In a robot's elbow, a motor turns a long shaft with a belt pulley at its end, and this part joins motor, shaft and casting. All distances run forward from the motor's mounting face. The motor is 60 mm square, with a 50 × 3 mm pilot and four M5 screws on a 70 mm circle. The casting's face lies at 12 mm, in a 98 × 66 mm pocket with 24 mm corners, with a 48 mm hole and two M8 threads, one 39 mm left and 12 mm down, one 39 mm right and 12 mm up. The shaft is up to 25 mm thick and has two 17 × 26 × 5 mm bearings between 60 and 70 mm. The pulley's hub starts at 74 mm; its belt pulls down with about 200 N at 90 mm, and needs ±1.5 mm of height adjustment. 150 a year.

The belt pulls 90 mm in front of the motor, too far out for the motor's own bearings. The housing therefore carries a bearing pair in a nose that ends at 72.5 mm, just short of the pulley.

Its flange is 94 × 62 mm and fills the 12 mm between motor and casting. The M8 screws pass slots 12 mm long, so motor, shaft and pulley move together by up to 2 mm each way to tension the belt. The pocket leaves that much above and below, and the 40 mm nose has 4 mm all round in its hole.

Inside, a 30 mm room clears the shaft and lets the bearings in from the motor side. Their seat is 26.02 mm, for retaining compound.

At 150 a year a mould does not pay. The piece is milled from a 6061 block in two set-ups and anodised.

CAD program (OpenSCAD, mm):

```openscad
// J4 drive housing.

$fn = 96;

eps = 0.1;

LEAD_IN = 0.5;
BONDED = 0.02;
END_FLOAT = 0.5;
MOTOR_PILOT = 50;
MOTOR_CIRCLE = 70;
MOTOR_SCREW = 5;
BEARING_6803 = [17, 26, 5];
J4_HOUSING_TAPS = [[-39, -12], [39, 12]];
HOUSING_FLANGE = [94, 62, 22];
HOUSING_T = 12;
HOUSING_D = 40;
HOUSING_LENGTH = 72.5;
J4_BEARINGS_Z = -70;
HOUSING_PILOT_DEPTH = 4;
HOUSING_ROOM_D = 30;
HOUSING_ROOM_DEPTH = 59;
HOUSING_BORE_D = 23;
HOUSING_SLOTS = [9, 12];
HOUSING_SEAT_D = BEARING_6803[1] + BONDED;
HOUSING_SEAT_DEPTH = END_FLOAT - J4_BEARINGS_Z - HOUSING_ROOM_DEPTH;


// A rectangle (length, width, corner radius).
module rounded_rectangle(size) {
    offset(r = size[2])
        square([size[0] - 2 * size[2], size[1] - 2 * size[2]], center = true);
}

// A slot with full round ends, long along y.
module slot(size) {
    hull()
        for (side = [-1, 1])
            translate([0, side * (size[1] - size[0]) / 2])
                circle(d = size[0]);
}

// A round cut from z = 0 down to `depth`.
module bore(d, depth) {
    translate([0, 0, -depth])
        cylinder(d = d, h = depth + eps);
}

// An H7 bore with a lead-in.
module seat(d, depth) {
    r = d / 2;
    rotate_extrude()
        polygon([
            [0, -depth],
            [r, -depth],
            [r, -LEAD_IN],
            [r + LEAD_IN, 0],
            [r + LEAD_IN, eps],
            [0, eps]
        ]);
}

module housing() {
    difference() {
        union() {
            translate([0, 0, -HOUSING_T])
                linear_extrude(HOUSING_T)
                    rounded_rectangle(HOUSING_FLANGE);
            translate([0, 0, -HOUSING_LENGTH])
                cylinder(d = HOUSING_D, h = HOUSING_LENGTH - HOUSING_T + eps);
        }

        bore(HOUSING_BORE_D, HOUSING_LENGTH + 1);
        bore(HOUSING_ROOM_D, HOUSING_ROOM_DEPTH);
        seat(MOTOR_PILOT, HOUSING_PILOT_DEPTH);

        // motor screws
        for (k = [0 : 3])
            rotate([0, 0, 45 + 90 * k])
                translate([MOTOR_CIRCLE / 2, 0, 0])
                    bore(MOTOR_SCREW, HOUSING_T + 1);

        for (spot = J4_HOUSING_TAPS)
            translate([spot[0], spot[1], -HOUSING_T - eps])
                linear_extrude(HOUSING_T + 2 * eps)
                    slot(HOUSING_SLOTS);

        // bearing seat
        translate([0, 0, -HOUSING_ROOM_DEPTH])
            seat(HOUSING_SEAT_D, HOUSING_SEAT_DEPTH);
    }
}

housing();
```
